- **Job:** one of two mast columns on a hand-pushed cylinder lift; it also guides the lifting carriage.
- **Extent:** from 40 mm to 1,473 mm above the floor.
- **Side datum:** the base leg's inner side face, against which the column stands.
- **Rollers:** two, 40.5 mm diameter, 185 mm apart in height. They occupy 9.8 to 29.8 mm from the datum and need 1 to 1.5 mm of play fore and aft. A glide button ends 5.6 mm from the datum and needs about 1 mm of room.
- **Top stop:** an M8 bolt lying fore and aft, 1,292 mm above the column's foot and 14 mm from the datum.
- **Top beam:** 41.3 mm wide, runs between the two columns at their heads and is carried by them.
- **Loads:** 1.2 kN per roller, one forward and one rearward; 240 N·m bending. If the winch is forced, 2.6 kN up on the stop and 5.2 kN down at the head.
- Wet yards. 2,000 a year.

The column has to be a beam and a track at once, so I use a channel, 50.8 × 25.4 × 4.5 mm, open toward its mate. Its inside width of 41.8 mm gives the 40.5 mm rollers 1.3 mm of play, less the powder coat. The 4.5 mm web leaves 1.1 mm beside the glide.

Bending is mild: 240 N·m / 5,917 mm³ = 41 MPa. The flange works harder. The roller's load acts about 13.6 mm from the web, and spread over some 40 mm of length it gives 1,200 × 13.6 / (40 × 4.5² / 6) = 121 MPa. S355 leaves a reserve for the forced winch.

The stock is sawn to 1,433 mm, and one 9 mm hole is drilled through both flanges for the stop bolt. Both ends stay open: the carriage enters at the foot and the beam fits in at the head. One piece serves either side, because the hole runs straight through both flanges. It is powder coated after welding.

The model, in CadQuery:

```python
"""Upright."""

import cadquery as cq

M8_HOLE = 9
HEIGHT, MAST_X = 1473, 207
CHANNEL_W, CHANNEL_H, CHANNEL_WALL = 50.8, 25.4, 4.5
STOP_X = 193
STOP_Z = 1332
BASE_Z = 40  # ground clearance

channel = (
    cq.Workplane("XY")
    .box(CHANNEL_W, CHANNEL_H, HEIGHT - BASE_Z, centered=(True, False, False))
    .cut(
        cq.Workplane("XY", origin=(0, CHANNEL_WALL, 0))
        .box(CHANNEL_W - 2 * CHANNEL_WALL, CHANNEL_H, HEIGHT - BASE_Z, centered=(True, False, False))
    )
)

stop_hole = (
    cq.Workplane("YZ")
    .center(MAST_X - STOP_X, STOP_Z - BASE_Z)
    .circle(M8_HOLE / 2)
    .extrude(CHANNEL_W, both=True)
)

upright = channel.cut(stop_hole)

result = upright
```
